- Carries current from a copper post to one end of a graphite heater plate, yet holds back the plate's heat, because rubber seals sit below the post.
- Datum: the plate's centre, top of the lower clamp jaw at z 0; x toward the post.
- Plate: 25 mm wide, lies on this part from x 15 to x 20, pressed down with about 400 N.
- Upper jaw: 8 mm high, outer face at x 22, with a notch 9.2 x 1 mm at the bottom for the way out.
- Post: 12 mm across, at x 36. Its top has a slot along x, 9.2 mm wide and 1 mm deep, floor at z 10, with an M3 thread in the middle.
- Current: 20 A as a rule, 40 A at most. Heat passed to the post at 20 A: 3 W at most.
- Jaws near 500 °C, post near 80 °C. The plate's end moves 0.1 mm as it heats.
- Vacuum, ethanol, argon. 60 a year.

Good conductors of current also conduct heat, so this part is a compromise. Stainless steel, 0.5 mm thick and 9 mm wide, has about 18 mm of free length between jaw and post. That is 210 K/W (0.018 m / (19 W/mK x 4.5 mm²)), so 420 K drives 2 W through. Copper of the same size would pass some twenty times as much. The price is about 4 milliohm: 1.6 W at 20 A, half of which also reaches the post.

The Z shape climbs the 10 mm to the post, which gives the length in little room, and bends easily as the plate grows. 

At the plate the leaf widens to 25 mm, to touch the whole clamped end. At the post its 9 mm neck lies in the slot, so the screw's torque stops there and doesn't twist the plate.

It is laser cut and bent twice. Nickel plating keeps the contact faces from forming stainless steel's poorly conducting oxide.

The part in CadQuery (millimetres):

```python
"""Heater leaf. A Z of thin stainless steel: it carries the current to the underside of the plate's end, and gives as the plate grows.
At 210 K/W it lets about 2 W of the jaws' heat through to the post and the seals below it.
Drawn 128 mm above the brief's datum: the lower jaw's top is at z 128 here."""

import cadquery as cq

M3_CLEAR = 3.4
HEATER_POST_X = 36
POST_D = 12
HEATER_POST_TOP = 138
HEATER_L, HEATER_W = 40, 25
LEAF_T = 0.5
LEAF_R = 1
LEAF_STEP_X = 26
LEAF_Z = 128
LEAF_NECK = 9
JAW_X = 18.5
JAW_W = 7
HEATER_CORNER = 1.5
JAW_BITE = HEATER_L / 2 - JAW_X + JAW_W / 2
BITE_X = (HEATER_L - JAW_BITE) / 2
HEATER_Z = LEAF_Z + LEAF_T

tip, tail = JAW_X - JAW_W / 2, HEATER_POST_X + POST_D / 2

# Centres of the two bends
low_x, low_z = LEAF_STEP_X - LEAF_R, HEATER_Z + LEAF_R
high_x, high_z = LEAF_STEP_X + LEAF_T + LEAF_R, HEATER_POST_TOP - LEAF_R

leaf = (
    cq.Workplane("XZ")
    .moveTo(tip, LEAF_Z)
    .lineTo(low_x, LEAF_Z)
    .tangentArcPoint((LEAF_STEP_X + LEAF_T, low_z), relative=False)
    .lineTo(LEAF_STEP_X + LEAF_T, high_z)
    .tangentArcPoint((high_x, HEATER_POST_TOP), relative=False)
    .lineTo(tail, HEATER_POST_TOP)
    .lineTo(tail, HEATER_POST_TOP + LEAF_T)
    .lineTo(high_x, HEATER_POST_TOP + LEAF_T)
    .tangentArcPoint((LEAF_STEP_X, high_z), relative=False)
    .lineTo(LEAF_STEP_X, low_z)
    .tangentArcPoint((low_x, HEATER_Z), relative=False)
    .lineTo(tip, HEATER_Z)
    .close()
    .extrude(LEAF_NECK / 2, both=True)
)

pad = (
    cq.Workplane("XY", origin=(BITE_X, 0, LEAF_Z))
    .rect(JAW_BITE, HEATER_W)
    .extrude(LEAF_T)
    .edges("|Z")
    .fillet(HEATER_CORNER)
)

result = (
    leaf.union(pad)
    .faces(">Z")
    .workplane(origin=(HEATER_POST_X, 0, HEATER_POST_TOP))
    .hole(M3_CLEAR)
)
```
